A toy snake takes its commands through an infrared receiver under the top of its head. This part covers the receiver, looks black, and lets the signal in from all sides, also from a remote held low across the room.

Datum: z = 0 is the underside of the crown round the hole, in mm.
- Crown: hole 5.75 across and about 1.3 deep. Below z = 0 there is a round recess 7.8 across.
- Receiver, centred under the hole: body 5 x 4, its length across the head (along y), top at z -0.1. Its lens is 3.2 across and reaches z 1.6.
- The part is fitted from below and must not come out when a child picks at it.
- Indoor use, drops, fingers.
- 200,000 a year.

The signal has to pass a part that looks opaque, so the material is a black polycarbonate that transmits infrared. It also survives a drop on the head.

The lens ends only 0.3 mm above the skin, so a flat window would hide it from low rays. The dome stands 3 mm above its seat, and its frosted inside scatters such rays down onto the lens. With a 1 mm wall the bore is 3.6 mm, which leaves 0.2 mm round the lens and 0.4 mm above it.

A 7.6 mm flange, 1 mm thick, bears under the crown, so a pull outward loads the flange as well as the glue. A push inward, from a finger or a drop on the head, is held by the glue alone, and if that lets go the dome lands on the receiver's body after 0.2 mm. The glue must therefore run all round the hole, and a drop test onto the dome has yet to prove it. The receiver's body would run into that flange. A 4.4 mm slot right across it lets the body in and leaves two feet. Dome and hole are round, so nothing in them lines the slot up with the body: more than about 4.7° out, a foot lands on the receiver as the head is closed. So the dome is glued in on a fixture with a blade 4.3 mm thick and 6 mm long, which stands in the slot and holds it straight across the head. Its 0.1 mm of play lets the dome turn by less than 1°. The mould parts and is gated at the feet, out of sight.

The model, in build123d:

```python
"""Dome. Drawn with z = 0 on its flange's seat. The receiver's body lies in the slot between two feet; the inside is frosted, and scatters low rays onto its lens."""

import math
from build123d import *

SLIP = 0.2  # play of a moulded running fit, on the diameter
WALL = 1
DOME = 5.6
DOME_TOP = 35.4
DOME_SEAT = 32.4
DOME_FLANGE = (7.6, 1)
RECEIVER = (5, 4, 2.3, 4)  # length, width, body height, height over the lens
END_PLAY = 0.1


def block(x0, x1, y0, y1, z0, z1, mode=Mode.ADD, draft=0):
    """A rib, pad or window at the current locations; with a draft it narrows from z0 toward z1."""
    lean = abs(z1 - z0) * math.tan(math.radians(draft))
    (x0, x1), (y0, y1) = sorted((x0, x1)), sorted((y0, y1))
    ends = [Wire.make_polygon([(x0 + d, y0 + d, z), (x1 - d, y0 + d, z), (x1 - d, y1 - d, z), (x0 + d, y1 - d, z)]) for d, z in ((0, z0), (lean, z1))]
    add(Solid.make_loft(ends, ruled=True), mode=mode)


height, cap, (flange, thick), inner = DOME_TOP - DOME_SEAT, 1.9, DOME_FLANGE, DOME / 2 - WALL
with BuildPart() as part:
    with BuildSketch(Plane.XZ):
        with BuildLine():
            Polyline((DOME / 2, height - cap), (DOME / 2, 0), (flange / 2, 0), (flange / 2, -thick), (inner + 0.05, -thick), (inner, height - cap - 0.2))
            TangentArc((0, height), (DOME / 2, height - cap), tangent=(1, 0))
            TangentArc((0, height - WALL), (inner, height - cap - 0.2), tangent=(1, 0))
            Line((0, height), (0, height - WALL))
        make_face()
    revolve(axis=Axis.Z)
    # The glueing fixture's blade stands in this slot and holds it straight across the head
    block(-RECEIVER[1] / 2 - SLIP, RECEIVER[1] / 2 + SLIP, -flange, flange, -thick, END_PLAY, Mode.SUBTRACT)

result = part.part
```
